- Closes the T-shaped head of a driverless truck from above and carries its lidar, about 1.85 m over the floor.
- Datum: centreline, and the crossbar's front face with y to the rear.
- Crossbar: x ±435 over its end plates, y 0 to 190. Nose: x ±95, forward to y = -283.
- M5 threads in the head's lips: x ±140 and ±400 at y = 16 and 174; x ±79 at y = -255 and -40.
- Lidar stand, about 1.5 kg with the lidar: M5 at x ±46, y = -12 and 152, screwed from above. Its cable comes up at (0, 70) in a 24 mm grommet.
- Four antennas with M12 stems: x ±265, y = 52 and 138.
- Comes off for service. High mass is unwelcome.
- Yearly need: 200.

One flat T covers crossbar and nose, with no joint over the electronics. It is laser-cut from 3 mm 5052. The area is about 0.21 m², so it weighs 1.7 kg. Steel would weigh 5 kg, at the worst height.

The long edges lie 3 mm inside the channels' outer faces, so the lid never overhangs a wall that is slightly out of place. At the ends it is flush with the end plates. Outer corners have a radius of 5, and the cut edges are broken by 0.3, since a fitter lifts it off by them.

Twelve plain 5.5 mm holes match the lips' threads. The lidar's stand is screwed on after the lid is closed, when nobody can reach a nut. Its four holes are therefore 6.4 mm, for self-clinching nuts pressed in from below.

The part in FreeCAD (millimetres):

```python
"""Head lid, its underside at z = 0. The crossbar's front face lies at y = 130 here, so the brief's y is 130 less."""

import math
import FreeCAD as App
import Part
from FreeCAD import Vector

CLEAR = {3: 3.4, 4: 4.5, 5: 5.5, 6: 6.6, 8: 9, 10: 11, 12: 13.5}  # ISO 273 clearance holes
CLINCH = {4: 5.4, 5: 6.4}  # holes for self-clinching nuts
EDGE_BREAK = 0.3  # on their cut edges, where a hand meets them


def grid(xs, ys):
    return [(x, y) for x in xs for y in ys]


def both(x):
    return -x, x


WAY_D = 24
REAMER_WAY = 28  # round holes up to 2 mm wider than this keep their edges square
HEAD_Y = 225
HEAD_W = 190
HEAD_HALF = 432
HEAD_T = 3
HEAD_FRONT = HEAD_Y - HEAD_W / 2
NOSE_Y = -150
LIP_LINE = HEAD_W / 2 - 16
LID_SCREWS = grid((*both(140), *both(400)), (HEAD_Y - LIP_LINE, HEAD_Y + LIP_LINE)) + grid(both(LIP_LINE), (-125, 90))
ANTENNAS = grid(both(265), (182, 268))
LIDAR_Y = 200
PEDESTAL_SCREWS = grid(both(46), both(82))


def outline(*corners):
    """A face through corners (x, y, radius)."""
    points, runs = [Vector(x, y, 0) for x, y, r in corners], []
    for k, (p, (x, y, r)) in enumerate(zip(points, corners)):
        u = (points[k - 1] - p).normalize()
        v = (points[(k + 1) % len(points)] - p).normalize()
        half = u.getAngle(v) / 2
        middle = p + (u + v).normalize() * (r / math.sin(half) - r)
        runs.append((p + u * (r / math.tan(half)), middle, p + v * (r / math.tan(half))))
    edges = []
    for (a, mid, b), after in zip(runs, runs[1:] + runs[:1]):
        edges.append(Part.Arc(a, mid, b).toShape())
        edges.append(Part.LineSegment(b, after[0]).toShape())
    return Part.Face(Part.Wire(edges))


def mirrored(*half):
    """The outline of which these corners are the right half."""
    return outline(*half, *[(-c[0], *c[1:]) for c in reversed(half)])


def holes(d, *at):
    """Cutters for round holes through the lid."""
    return [Part.makeCylinder(d / 2, HEAD_T + 2, Vector(x, y, -1)) for x, y in at]


def break_edges(plate):
    """Breaks the cut edges on both faces of the plate, as the deburring brush leaves them. Holes for screws, pins and plugs stay square."""
    flat = [e for e in plate.Edges if e.BoundBox.ZLength < 0.01]
    return plate.makeChamfer(EDGE_BREAK, [e for e in flat if len(e.Vertexes) > 1 or e.Curve.Radius > REAMER_WAY / 2 + 1])


def shifted(points, by):
    return [(x + by[0], y + by[1]) for x, y in points]


brushed = True

half, nose = HEAD_HALF + HEAD_T, HEAD_W / 2
lid = mirrored(
    (nose - 3, NOSE_Y - HEAD_T, 5),
    (nose - 3, HEAD_FRONT + 3, 3),
    (half, HEAD_FRONT + 3, 5),
    (half, HEAD_FRONT + HEAD_W - 3, 5),
).extrude(Vector(0, 0, HEAD_T))
lid = lid.cut(
    holes(CLEAR[5], *LID_SCREWS)
    + holes(CLEAR[12], *ANTENNAS)
    + holes(CLINCH[5], *shifted(PEDESTAL_SCREWS, (0, LIDAR_Y)))
    + holes(WAY_D, (0, LIDAR_Y))
)
if brushed:
    lid = break_edges(lid)

result = lid
Part.show(result)
```
